The head is the top link of a four-bar prosthetic knee. Sizes in mm, x forward and z up from front pivot A, knee straight.
- Pivots A and B (-18.5, -7.7): a 12 × 8 needle cup in each side of the head, whose side faces are 42 apart; B carries 5.4 kN.
- Rear link on B: 25.2 wide with washers and play; two eyes, radius 9.5, 14 apart; swings 161° to the pads, and must clear the head to 166°.
- Its bumper, 19 across, presses 2.6 kN, 16 ahead of B, on a plane 4.6 above B sloping 18° down forward.
- Two glued pads, 7 × 5.4 × 2.5, stop its back 9.5 from B at full bend.
- Connecting rod, 6 thick, on a 3 × 12 pin at (-22.7, 2.8): 960 N.
- Front links, radius 9.6, turn outside the side faces.
- Adapter: 49 dome at (20.2, 13.3), 14 stem 2.6 deep, M10 bolt, 21 × 4 washer; shifts 2 every way.
- Sweat, rain; 1,000 yearly.

Bearings, bumper and adapter all load this piece at every step, so it is milled from 7075-T6 and anodised. Two cheeks, 8.4 mm thick, just house the 8 mm cups, sunk 0.2. Round pivot B they have a radius of 11.7, which leaves 5.7 mm of metal outside the cup, or 3.5 mm where the pin's hole passes it.

Between the cheeks, the flat underside is the bumper's landing. Two lugs, 3.3 mm thick, hold the connecting rod's pin and pass between the rear link's eyes with 0.5 mm a side. A 3.6 mm hole through each cheek lets the pin and its drift in. The pads sit in pockets in the floors of the eyes' slots.

The platform is 57.6 mm across, so the dome stays on it when shifted. It overhangs the cheeks, and its underside is cut away for the front links. An 18.2 mm recess for the stem and a 14.2 mm bolt hole give the 2 mm of shift.

The part in CadQuery (millimetres):

```python
"""Head, built about pivot A. PIVOT_A to PIVOT_D and PIN_E are measured from the shin tube's axis and the knee's lower end."""

import math
import cadquery as cq


def between(p, q):
    return (q[0] - p[0], q[1] - p[1])


def toward(p, length, degrees):
    return (p[0] + length * math.cos(math.radians(degrees)), p[1] + length * math.sin(math.radians(degrees)))


def heading(p, q):
    return math.degrees(math.atan2(q[1] - p[1], q[0] - p[0]))


PIVOT_A = (-2.5, 181)  # upper front: the knee centre
PIVOT_B = (-21, 173.3)  # upper rear
PIVOT_C = (-15, 113.3)  # lower rear
PIVOT_D = (15, 114.8)  # lower front
PIN_E = (-25.2, 183.8)  # connecting rod on the head
FLEXION = 135  # head against shin, where the flexion bumpers touch


def linkage(flexion):
    """Degrees by which the front and rear links have leant back at that flexion."""
    cross = toward((0, 0), math.dist(PIVOT_A, PIVOT_B), heading(PIVOT_A, PIVOT_B) + flexion)
    centre = between(cross, PIVOT_C)
    front, rear, base = math.dist(PIVOT_D, PIVOT_A), math.dist(PIVOT_C, PIVOT_B), math.dist(PIVOT_D, centre)
    lean = heading(PIVOT_D, centre) % 360 - math.degrees(math.acos((front**2 + base**2 - rear**2) / (2 * front * base)))
    return lean - heading(PIVOT_D, PIVOT_A), heading(centre, toward(PIVOT_D, front, lean)) - heading(PIVOT_C, PIVOT_B)


REAR_SWING = FLEXION - linkage(FLEXION)[1]  # head against rear link, 161
HALF = 21  # outer faces of head and body
FORK_HALF = 12.6  # inner faces of the cheeks
LEAD_IN = 0.3  # chamfer at bores and shaft ends
BEARING_D = 12
BEARING_SEAT = BEARING_D - 0.03  # R7, as a drawn cup wants in aluminium
PIN_D = 3
PIN_SEAT = PIN_D - 0.02
HEAD_B, HEAD_E = between(PIVOT_A, PIVOT_B), between(PIVOT_A, PIN_E)
HEAD_TOP, CHEEK_R, HEAD_ROUND = 13.3, 11.7, 1.2
UNDER_SLOPE, CHEEK_SLOPE = 20, 32.5  # underside and top edge of the cheeks
PLATFORM_X, PLATFORM_R, PLATFORM_ROUND = 20.2, 28.8, 1.5
BOWL = [(0, -9), (HALF - 3, -0.4), (PLATFORM_R, 5.4, 7), (PLATFORM_R, HEAD_TOP, PLATFORM_ROUND), (0, HEAD_TOP)]  # r, z
RELIEF = [(-10, -12), (36.8, -12), (3.8, 11.4, 12), (-10, 11.4)]  # room for the front links under the platform
CREST = [(0, -8), (0, HEAD_TOP), (-10.2, HEAD_TOP, 12), (-27.3, 5.5, 2.5), (-29, -8)]  # carries pin E, a step behind the cheeks' faces
CREST_HALF = 19.5
LUG_HALF, ROD_SLOT_HALF, ROD_SLOT_X = 6.5, 3.2, -16.5
STOP_SLOPE, STOP_FACE = -18, 4.6  # the face between the cheeks that the extension stop works on: slope, and distance from B
PIN_NOTCH_D = 3.6
BOLT_SEAT = 7.2
BOLT_POCKET_D, BOLT_POCKET_RUN = 25.3, 2.6
BOLT_HOLE_D, STEM_HOLE_D, STEM_HOLE_DEPTH = 14.2, 18.2, 3  # room to slide
REAR_TOP_R = 9.5
BACK_SLOPE = -57
PAD_SLOPE = BACK_SLOPE - REAR_SWING + 180  # floors of the head's slots for the rear link
PAD_FROM = 4.4
PAD_T = 2.5
LINK_SLOT_FLOOR, PAD_SEAT_FROM, PAD_SEAT_CORNER = REAR_TOP_R + 0.7, PAD_FROM - 0.1, 2.6
EYE_SLOT_END = 8  # the slots end just ahead of the eyes, and leave the stop face its full width


def outline(workplane, corners):
    """A closed wire of lines and arcs: (x, z) is a sharp corner, (x, z, r) a rounded one. The first corner is sharp."""
    wire = workplane.moveTo(*corners[0])
    for before, corner, after in zip(corners, corners[1:], corners[2:] + corners[:1]):
        if len(corner) == 2:
            wire = wire.lineTo(*corner)
            continue
        r = corner[2]
        way_back, way_on = heading(corner, before), heading(corner, after)
        half_angle = ((way_back - way_on + 180) % 360 - 180) / 2
        opening = math.radians(abs(half_angle))
        start = toward(corner, r / math.tan(opening), way_back)
        middle = toward(corner, r / math.sin(opening) - r, way_on + half_angle)
        end = toward(corner, r / math.tan(opening), way_on)
        wire = wire.lineTo(*start).threePointArc(middle, end)
    return wire.close()


def side_view(corners, x=0, y=0):
    return outline(cq.Workplane("XZ", origin=(x, y, 0)), corners)


def cross_bores(centres, d, half):
    """Bores from side to side, with a lead-in at both faces."""
    bores = cq.Workplane("XZ").pushPoints(centres).circle(d / 2).extrude(half, both=True)
    for x, z in centres:
        for side in (-1, 1):
            bores = bores.union(
                cq.Workplane(
                    obj=cq.Solid.makeCone(
                        d / 2 + LEAD_IN, d / 2, LEAD_IN, cq.Vector(x, side * half, z), cq.Vector(0, -side, 0)
                    )
                )
            )
    return bores


def facing(x, z, degrees):
    """A workplane whose normal points that way in the side view; its y stays the knee's."""
    across, up = toward((0, 0), 1, degrees)
    return cq.Workplane(cq.Plane(origin=(x, 0, z), xDir=(up, 0, -across), normal=(across, 0, up)))


under, upper = toward(HEAD_B, CHEEK_R, UNDER_SLOPE - 90), toward(HEAD_B, CHEEK_R, CHEEK_SLOPE + 90)

platform = (
    side_view(BOWL, x=PLATFORM_X)
    .revolve(360, (0, 0, 0), (0, 1, 0))
    .cut(facing(*under, UNDER_SLOPE + 90).rect(200, 200).extrude(-100))
)
for side in (-1, 1):
    platform = platform.cut(side_view(RELIEF, y=side * HALF).extrude(-side * PLATFORM_R))

crest = (
    side_view(CREST)
    .extrude(CREST_HALF, both=True)
    .faces("|Y")
    .edges("not(<Z or >X)")
    .fillet(0.8)
)

plan = (
    cq.Workplane("XY", origin=(0, 0, HEAD_TOP))
    .moveTo(-40, -HALF)
    .lineTo(PLATFORM_X, -HALF)
    .threePointArc((PLATFORM_X + HALF, 0), (PLATFORM_X, HALF))
    .lineTo(-40, HALF)
    .close()
    .extrude(-50)
)
head = (
    cq.Workplane("XZ")
    .moveTo(*under)
    .lineTo(*toward(under, 90, UNDER_SLOPE))
    .lineTo(*toward(upper, 70, CHEEK_SLOPE))
    .lineTo(*upper)
    .threePointArc(toward(HEAD_B, CHEEK_R, (UNDER_SLOPE + CHEEK_SLOPE) / 2 + 180), under)
    .close()
    .extrude(HALF, both=True)
    .intersect(plan)
    .edges("not(|Y or |Z or >Z)")
    .fillet(HEAD_ROUND)
    .union(platform)
    .union(crest)
)

# room for the rear link
head = head.cut(
    facing(*HEAD_B, STOP_SLOPE + 90).workplane(offset=STOP_FACE).rect(70, 2 * FORK_HALF).extrude(-25)
)
head = head.cut(cq.Workplane("XY").box(30, 2 * ROD_SLOT_HALF, 40).translate((ROD_SLOT_X - 15, 0, 0)))

for y0, y1 in ((LUG_HALF, FORK_HALF), (-FORK_HALF, -LUG_HALF)):  # slots for the rear link's eyes, and seats of the flexion bumpers
    floors = facing(*HEAD_B, PAD_SLOPE + 90)
    eye_slot = [(-25, y0), (EYE_SLOT_END, y0, PAD_SEAT_CORNER), (EYE_SLOT_END, y1, PAD_SEAT_CORNER), (-25, y1)]
    head = head.cut(outline(floors.workplane(offset=LINK_SLOT_FLOOR), eye_slot).extrude(-30))
    pad_seat = [(-25, y0), (-PAD_SEAT_FROM, y0, PAD_SEAT_CORNER), (-PAD_SEAT_FROM, y1, PAD_SEAT_CORNER), (-25, y1)]
    head = head.cut(outline(floors.workplane(offset=REAR_TOP_R), pad_seat).extrude(PAD_T))

head = head.cut(cross_bores([(0, 0), HEAD_B], BEARING_SEAT, HALF))
head = head.cut(cq.Workplane("XZ").center(*HEAD_E).circle(PIN_SEAT / 2).extrude(LUG_HALF, both=True))
for side in (-1, 1):  # lets the pin and its drift in
    head = head.cut(
        cq.Workplane("XZ", origin=(HEAD_E[0], side * HALF, HEAD_E[1]))
        .circle(PIN_NOTCH_D / 2)
        .extrude(HALF - FORK_HALF, both=True)
    )

head = (
    head.copyWorkplane(cq.Workplane("XY", origin=(PLATFORM_X, 0, HEAD_TOP)))
    .cboreHole(BOLT_HOLE_D, STEM_HOLE_D, STEM_HOLE_DEPTH, depth=HEAD_TOP)
    .copyWorkplane(cq.Workplane("XY", origin=(PLATFORM_X + BOLT_POCKET_RUN / 2, 0, BOLT_SEAT)))
    .slot2D(BOLT_POCKET_RUN + BOLT_POCKET_D, BOLT_POCKET_D)
    .cutBlind(-25)
)

result = head
```
